One half of the case of a small gear motor. Datum: the output axis at the flat split face; x toward the motor, depth from the split.

- The other half brings two pegs, 1.8 x 2.5 mm, at x -8.3, ±8.3, and two 2 mm tapping screws at x 23, ±5.5, reaching 4.7 deep.
- Steel pins of 2 mm stand at x 0 and 11.25 with their feet 8.5 deep. Gears run on faces 3.5 and 6.2 deep round them. The pin at x 0 also bears the road wheel.
- An 18.7 mm gear turns at x 0, down to 5.75 deep. A pocket in it, 6.6 mm wide, leaves room for the seat that it runs on.
- Motor: 20.1 mm round, flats 15.1 apart, front at x 25.5, nose 6.15 x 1.7. It must not shift in depth.
- An elastic band with eyes 4.2 x 5.4 mm, 1.3 thick, pulls the motor home from x 32 with 15 N.
- M3 screws pass at x 20.5, ±8.75. The outer face, 9.4 deep, is clamped flat.
- 200,000 a year.

The half has to keep pins, motor and fixings in line, so it is one ABS moulding with a straight pull and 1.2 mm walls, 1.05 to 1.15 mm round the motor. Inside, the 18.7 mm gear has about 0.5 mm of room beside the peg sockets. Its tightest place is over the seat of the pin at x 11.25, with 0.45 mm in depth.

Both pin seats are bored 1.97 mm for a light push fit, with a lead-in. The pin at x 0 sits 5 mm deep because it bears the wheel; the other sits 2.3 mm deep.

A neck reaches 12 mm past the motor's front and cradles it with 0.1 mm of play on the flat. That play would let the motor's pinion wander in its mesh, so two ribs 0.8 mm wide stand 0.02 mm into the can and are crushed as the case closes.

The band hooks on a post with a 1.5 mm barb, 1.4 mm above the neck. A window under the barb lets the mould form it without a slide.

Bosses surround the screw holes and peg sockets. The tapping screws get pilots of 1.45 mm at the roof, which widen with the draft to 1.62 mm at the split. Where the threads bite they are about 1.6 mm, which suits a 2 mm screw in ABS. A small tab with a hole stands out at the rear.

The part in build123d (millimetres):

```python
"""Gearbox inner half."""

import math
from build123d import *

RIGHT, LEFT = -1, 1
SIDES = (RIGHT, LEFT)
DRAFT = 0.6
LEAN = math.tan(math.radians(DRAFT))
SMALL_EDGE = 0.3  # lead-ins and broken edges
UP = (Align.CENTER, Align.CENTER, Align.MIN)
BOX_REAR, BOX_FRONT, BOX_H, BOX_W, BOX_WALL, BOX_CORNER, BOX_EDGE = -11.25, 25.5, 22.5, 18.8, 1.2, 4, 0.5
NECK_END, NECK_D, NECK_W, CRADLE_PLAY, NOSE_PLAY = 37.5, 22.4, 17.6, 0.2, 0.1
CRUSH_Y, CRUSH_W, CRUSH = 4.8, 0.8, 0.02  # two ribs in each half close on the can's flats, and keep the motor's pinion at its depth in the mesh
TAB_L, TAB_W, TAB_T, TAB_HOLE = 5, 5, 1.4, 2.6
MOUNT_X, MOUNT_PITCH, MOUNT_HOLE, MOUNT_BOSS = 20.5, 17.5, 3.3, 5.2
SPARE_X, SPARE_HOLE = 23.8, 1.7
CASE_SCREW_X, CASE_SCREW_Y, CASE_BOSS = 23, 5.5, 4.2
CASE_PILOT = 1.45
PEG_X = -8.3
PEG_Y = 8.3
PEG_D = 1.8
PEG_SOCKET = 7.5
PEG_BOSS = 3.7
PEG_PLAY = 0.04
HOOK_X, HOOK_T, HOOK_W, HOOK_BARB, HOOK_GAP, HOOK_WINDOW = 32, 1.3, 4.8, 1.5, 1.4, 1.9
PIN_SEAT = 1.97
SEAT_D = 4.4
PIN_Z, IDLER_SEAT_Z, AXLE_SEAT_Z = -8.5, -6.2, -3.5  # the pins' feet, and the faces that the gears at x 11.25 and at x 0 run on: depths from the split, written as negative
MODULE = 0.5
PINION, WHEEL = (15, 0.2, 0.9), (30, -0.2, 1)  # teeth, profile shift and addendum of the gears that mesh between the two pins, and so set their distance
IDLER_X = MODULE * (PINION[0] + WHEEL[0]) / 2
MOTOR_D = 20.1
MOTOR_FLATS = 15.1
MOTOR_L = 25
MOTOR_NOSE = (6.15, 1.7)


def both(x, y, z=0):
    return [(x, side * y, z) for side in SIDES]


def flatted(d, flats, turn=0):
    """A circle with two flats: the section of the motor and of the neck round it."""
    with BuildSketch() as section:
        Circle(d / 2)
        Rectangle(d + 1, flats, rotation=turn, mode=Mode.INTERSECT)
    return section.sketch


def rod(d, low, high, draft=0):
    """A round boss, pin or hole along z."""
    with BuildPart() as made:
        with BuildSketch(Plane.XY.offset(low)):
            Circle(d / 2)
        extrude(amount=high - low, taper=draft)
    return made.part


def lead_in(d, z, way, size=SMALL_EDGE):
    """The chamfer at the mouth of a hole that starts at z and runs up (1) or down (-1)."""
    with BuildPart() as made:
        with Locations(Plane((0, 0, z), z_dir=(0, 0, way))):
            Cone(d / 2 + size, d / 2 - size, 2 * size, align=UP)
    return made.part


def box_plan(inset):
    """The gear case seen along the axle, so far inside its outline."""
    with BuildSketch() as plan:
        with Locations(((BOX_REAR + BOX_FRONT) / 2, 0)):
            Rectangle(BOX_FRONT - BOX_REAR - 2 * inset, BOX_H - 2 * inset)
        fillet(plan.vertices().group_by(Axis.X)[0], BOX_CORNER - inset)
    return plan.sketch


def cored(d, depth=BOX_W / 2):
    """A hole of this size at the roof's inner face, or at its floor, that widens toward the split."""
    waist = min(depth, BOX_W / 2 - BOX_WALL)
    with BuildPart() as hole:
        add(rod(d, waist, 0, -DRAFT))
        add(rod(d, 0, depth))
    return hole.part


def motor_room():
    """The cradle's bore, with a drafted floor for the can's face."""
    with BuildPart() as room:
        with BuildSketch(Plane.YZ.offset(BOX_FRONT - BOX_WALL)):
            add(flatted(MOTOR_D + CRADLE_PLAY, MOTOR_FLATS + CRADLE_PLAY))
        extrude(amount=MOTOR_L)
        split(bisect_by=Plane((BOX_FRONT, 0, MOTOR_FLATS / 2), z_dir=(1, 0, -LEAN)))
    return room.part


def gearbox_shell():
    """What both halves share: case, motor cradle, hook, tab and bosses, standing on the split."""
    top, roof, neck = BOX_W / 2, BOX_W / 2 - BOX_WALL, NECK_W / 2
    with BuildPart() as bosses:
        for x, y, d in ((MOUNT_X, MOUNT_PITCH / 2, MOUNT_BOSS), (SPARE_X, MOUNT_PITCH / 2, CASE_BOSS), (CASE_SCREW_X, CASE_SCREW_Y, CASE_BOSS), (PEG_X, PEG_Y, PEG_BOSS)):
            with Locations(*both(x, y)):
                add(rod(d, 0, roof, -DRAFT))
    with BuildPart() as room:
        extrude(box_plan(BOX_WALL), roof, taper=DRAFT)
        add(bosses.part, mode=Mode.SUBTRACT)
    with BuildPart() as cradle:
        with BuildSketch(Plane.YZ.offset(BOX_FRONT - BOX_WALL)):
            add(flatted(NECK_D, NECK_W))
        extrude(amount=NECK_END - BOX_FRONT + BOX_WALL)
        with BuildSketch():
            Rectangle(2 * NECK_END, 2 * BOX_H)
        extrude(amount=top, taper=DRAFT, mode=Mode.INTERSECT)
    with BuildPart() as half:
        extrude(box_plan(0), top, taper=DRAFT)
        fillet(half.faces().sort_by(Axis.Z)[-1].edges(), BOX_EDGE)
        add(cradle.part)
        add([room.part.solids().sort_by(SortBy.VOLUME)[-1], motor_room()], mode=Mode.SUBTRACT)
        with Locations(*both(BOX_FRONT + BOX_WALL, CRUSH_Y, MOTOR_FLATS / 2 - CRUSH)):
            Box(NECK_END - BOX_FRONT - 2 * BOX_WALL, CRUSH_W, CRADLE_PLAY, align=(Align.MIN, Align.CENTER, Align.MIN))
        with BuildSketch():
            with Locations((BOX_REAR, 0)):
                Rectangle(TAB_L, TAB_W, align=(Align.MAX, Align.CENTER))
                Rectangle(BOX_WALL / 2, TAB_W, align=(Align.MIN, Align.CENTER))
            with Locations((BOX_REAR - TAB_L / 2, 0)):
                Circle(TAB_HOLE / 2, mode=Mode.SUBTRACT)
        extrude(amount=TAB_T)
        with BuildSketch(Plane.XZ):  # hook for the strap
            with Locations((HOOK_X, neck)):
                Polygon((0, 0), (HOOK_T, 0), (HOOK_T, HOOK_GAP + HOOK_T / 2), (HOOK_T / 2, HOOK_GAP + HOOK_T), (-HOOK_BARB, HOOK_GAP + HOOK_T),
                        (-HOOK_BARB, HOOK_GAP), (0, HOOK_GAP), align=None)
        extrude(amount=HOOK_W / 2, both=True)
        with Locations((HOOK_X, 0, neck)):  # the window through which the barb is moulded
            Box(HOOK_WINDOW, HOOK_W + BOX_WALL, 2 * BOX_WALL, align=(Align.MAX, Align.CENTER, Align.MAX), mode=Mode.SUBTRACT)
        with Locations((BOX_FRONT, 0, 0)):  # seat of the motor's nose
            Cylinder((MOTOR_NOSE[0] + NOSE_PLAY) / 2, 4 * BOX_WALL, rotation=(0, 90, 0), mode=Mode.SUBTRACT)
        for x, d in ((MOUNT_X, MOUNT_HOLE), (SPARE_X, SPARE_HOLE)):
            with Locations(*both(x, MOUNT_PITCH / 2)):
                add(cored(d), mode=Mode.SUBTRACT)
    return half.part


with BuildPart() as half:
    add(gearbox_shell())
    for x, seat_z in ((0, AXLE_SEAT_Z), (IDLER_X, IDLER_SEAT_Z)):  # seats of the two pins
        with Locations((x, 0)):
            add(rod(SEAT_D, -seat_z, BOX_W / 2 - BOX_WALL, -DRAFT))
            add(rod(PIN_SEAT, 0, -PIN_Z), mode=Mode.SUBTRACT)
            add(lead_in(PIN_SEAT, -seat_z, 1), mode=Mode.SUBTRACT)
    with Locations(*both(PEG_X, PEG_Y)):
        add(cored(PEG_D + PEG_PLAY, PEG_SOCKET), mode=Mode.SUBTRACT)
        add(lead_in(PEG_D + PEG_PLAY + 2 * PEG_SOCKET * LEAN, 0, 1), mode=Mode.SUBTRACT)
    with Locations(*both(CASE_SCREW_X, CASE_SCREW_Y)):
        add(cored(CASE_PILOT), mode=Mode.SUBTRACT)

result = half.part
```
